A robot joint's brake catches a toothed wheel that is clamped between two friction linings on the motor shaft, and must slip before the gear is overloaded. Behind each lining a plate is needed that turns with the shaft but can slide along it, which makes 1,200 a year. The shaft is 25 mm in diameter with two flats 23.4 mm apart; the dry organic linings are rings of 25.2 mm bore and 32 mm outside, a ring-shaped spring of the same width presses with 160 N, and the pair of plates passes on 1.6 N m. There is 1 mm of length for each plate, close to bearings that must stay free of rust and flakes.

The plate has to be flat, clean and keyed to the shaft. I laser cut it from 1 mm cold-rolled stainless 304 strip: flat as it comes, with no coating to wear off and no rust to glue the lining to it while the joint stands.

Its outside is 32 mm, so the whole lining is backed. The bore follows the shaft: 25.2 mm round, with two flats 23.6 mm apart. The 0.1 mm a side lets the spring push the plate along.

Each plate carries half the torque, 0.8 N m. When it turns against the flats it bears at two opposite ends, about 8.8 mm apart: 800 / 8.8 = 91 N at each, which the 1 mm edge can take. The play there is about 1.3° either way at the motor.

Inner teeth or a keyway would share the load better, but would cost more in the shaft than two milled flats.

CAD program (CadQuery, mm):

```python
"""Large clutch plate."""

import cadquery as cq

# motor, shafts and bearings
rear = (25, 37, 7)
# brake
lining = 32
flats = 23.4
CLUTCH_T = 1

bore = (
    cq.Workplane("XY")
    .circle(rear[0] / 2 + 0.1)
    .extrude(CLUTCH_T)
    .intersect(cq.Workplane("XY").rect(flats + 0.2, lining).extrude(CLUTCH_T))
)
piece = cq.Workplane("XY").circle(lining / 2).extrude(CLUTCH_T).cut(bore)

result = piece
```
